This pin carries one free wheel of a pool cleaner and fixes it to the floor pan. Take the pan's outer wall face as zero, with outward positive.

- **Pan:** a round 12.06 mm hole in the outer wall, 2.5 mm thick. A second wall lies from -18.2 to -20.6 mm; its hole is the same but has flats at top and bottom, 9.28 mm apart.
- **Wheel:** its hub runs from 0.4 to 29.4 mm, with a bore that widens outward from 14.4 to 14.94 mm. Beyond it is a recess 19.2 mm across at its mouth, closed by a cap at 33.4 mm.

The wheel loads the pin with up to 38 N upward, at 20 mm. It turns at about 47 rpm in chlorinated water, with no other lubricant. Fitting must take one push from outside. 200,000 a year.

A wet plain bearing against plastic wants a slippery material that also springs, so the pin is moulded in acetal.

The journal tapers from 14 to 14.54 mm, as the bore does, which keeps 0.4 mm of play along its length. An 18 mm head at 29.8 mm holds the wheel on with 0.8 mm of end play.

Behind the shoulder a 12 mm shank passes both walls. A 3 mm slit splits it into two prongs, whose barbs stand 0.6 mm proud and snap behind the inner wall at -20.8 mm. The barbs' corners beside the flats catch the round hole most: there each prong closes by √(6.6² − 4.6²) − √(6.03² − 4.6²) = 0.83 mm over about 18 mm, and the slit has room for both.

Flats 9.2 mm apart on the shank fit those in the inner hole. They keep the slit upright, so the wheel's load bends the prongs in their stiff direction and not in the one they snap in. The pin is hollow, so no wall is thicker than about 3 mm and sinks in moulding.

The part in CadQuery (millimetres):

```python
"""Axle pin. About z, which points outward, with its shoulder on z = 0; x stands upright in the cleaner. Its split tip snaps behind the pan's inner wall. The journal tapers as the wheel's bore does."""

import math
import cadquery as cq

DRAFT = 1
SIDES = (-1, 1)
WHEEL_Y = 141
HUB_FLOOR = 27
JOURNAL_R, JOURNAL_FLARE, SHANK_R, SHANK_FLAT, AXLE_BORE, EAR_Y = 7, 0.27, 6, 4.6, (3.7, 4.3), 118
END_Y = 138.6


def tan(degrees):
    return math.tan(math.radians(degrees))


AXLE_GRIP = END_Y - EAR_Y + 0.2

head = WHEEL_Y - END_Y + HUB_FLOOR + 0.4
part = (
    cq.Workplane("XZ")
    .polyline([
        (AXLE_BORE[0], -AXLE_GRIP - 4),
        (SHANK_R - 0.8, -AXLE_GRIP - 4),
        (SHANK_R + 0.6, -AXLE_GRIP - 0.8),
        (SHANK_R + 0.6, -AXLE_GRIP),
        (SHANK_R, -AXLE_GRIP),
        (SHANK_R, 0),
        (JOURNAL_R - 0.3, 0),
        (JOURNAL_R, 0.5),
        (JOURNAL_R + JOURNAL_FLARE, head),
        (9, head),
        (9, head + 2),
        (AXLE_BORE[1], head + 2),
    ])
    .close()
    .revolve(360, (0, 0, 0), (0, 1, 0))
)

# The split narrows from the outside to the axis
grow = 8 * tan(DRAFT)
for side in SIDES:
    split = (
        cq.Workplane(cq.Plane(origin=(side * 8, 0, -AXLE_GRIP / 2 - 6), xDir=(0, 1, 0), normal=(-side, 0, 0)))
        .rect(3 + 2 * grow, AXLE_GRIP + 6 + 2 * grow)
        .extrude(8, taper=DRAFT)
    )
    part = part.cut(split)

# Flats on the shank
flats = (
    cq.Workplane("XY", origin=(0, 0, -AXLE_GRIP - 5))
    .pushPoints([(side * (SHANK_FLAT + 8) / 2, 0) for side in SIDES])
    .rect(8 - SHANK_FLAT, 16)
    .extrude(AXLE_GRIP)
)

result = part.cut(flats)
```
